This terminal takes one gate, emitter or thermistor signal from inside a power module up to the drive's circuit board. Each module has 13, so we need 1.3 million a year.

Heights are from the frame's inner shelf, distances from the pin's centre line.

- Board: underside at 11.5 mm, 1.6 mm thick, laid out for a 1.15 x 0.8 mm soldered pin, wide side along the row. The pin must stand at least 1.5 mm proud.
- Frame: a plastic wall, from at least 1.7 mm outside the line to at most 1.8 mm inside it, rises to 10.3 mm and has to hold the terminal against push and pull.
- Shelf: reaches 5.7 mm inward.
- Wire: one 0.4 mm aluminium wire is welded on ultrasonically above the shelf. The weld is 0.8 mm long, and its centre must be at least 3 mm from the wall for the bonding head.

The nearest terminals stand 3.81 mm away, at up to 30 V difference. Current flows in short pulses or is tiny.

At 1.3 million a year, a progressive die pays: it blanks and bends the terminal from 0.8 mm copper strip. The strip's thickness is already the pin's. The terminal is nickel plated for the aluminium wire, with tin over the pin for soldering.

It is an L, 2.2 mm wide, which leaves 1.6 mm to the next one. The foot reaches 5.6 mm from the pin's line. A weld centred at 4.8 mm is then 3 mm from the wall and has 0.4 mm of metal beyond it, and the shelf supports the whole foot while the wire is welded. The bend's inner radius is one thickness, 0.8 mm, to spare the copper from cracking.

The frame is moulded round the upright. At 7 mm the blade narrows to the 1.15 mm pin, and 3.3 mm of plastic over these shoulders resists a pull. The foot on its shelf resists a push.

The tip is at 15 mm, so 15 - 13.1 = 1.9 mm stands proud. Its last 0.8 mm narrows to 0.5 mm to find the hole.

The part in FreeCAD (millimetres):

```python
"""Signal terminal."""

import FreeCAD as App
import Part
from FreeCAD import Vector

SHELF_Z = 5.5
GRID = 3.81
PIN_W, PIN_T, PIN_Z, TIP_W, TIP_L = 1.15, 0.8, 20.5, 0.5, 0.8
SIGNAL_W = 2.2
SHOULDER_Z = 12.5
FOOT_L = 5.6
BEND_R = 0.8
BLADE_R = 0.25


def blade(width, pins):
    """A terminal's upper edge, from its right shoulder over the pointed pins to its left: x, height."""
    shoulder, tip = SHOULDER_Z - SHELF_Z, PIN_Z - SHELF_Z
    flank = [(PIN_W / 2, shoulder), (PIN_W / 2, tip - TIP_L), (TIP_W / 2, tip)]
    pin = flank + [(-x, z) for x, z in reversed(flank)]
    return [(width / 2, shoulder), *[(((pins - 1) / 2 - i) * GRID + x, z) for i in range(pins) for x, z in pin], (-width / 2, shoulder)]


def prism(points, direction):
    """The closed polygon through the points, extruded."""
    return Part.Face(Part.makePolygon(points + points[:1])).extrude(direction)


width = SIGNAL_W
pins = 1

side = [(-PIN_T / 2, 0), (FOOT_L, 0), (FOOT_L, PIN_T), (PIN_T / 2, PIN_T), (PIN_T / 2, PIN_Z), (-PIN_T / 2, PIN_Z)]
strip = prism([Vector(-width / 2, y, z) for y, z in side], Vector(width, 0, 0))
for y, z, radius in [(PIN_T / 2, PIN_T, BEND_R), (-PIN_T / 2, 0, BEND_R + PIN_T)]:
    bend = [e for e in strip.Edges if e.CenterOfMass.isEqual(Vector(0, y, z), 1e-6)]
    strip = strip.makeFillet(radius, bend)

outline = [(-width / 2, 0), (width / 2, 0), *blade(width, pins)]
face = prism([Vector(x, -FOOT_L, z) for x, z in outline], Vector(0, 2 * FOOT_L, 0))
shoulders = [
    e for e in face.Edges
    if abs(e.CenterOfMass.z - (SHOULDER_Z - SHELF_Z)) < 1e-6 and e.BoundBox.YLength > FOOT_L
]
face = face.makeFillet(BLADE_R, shoulders)

result = strip.common(face).removeSplitter()
Part.show(result)
```
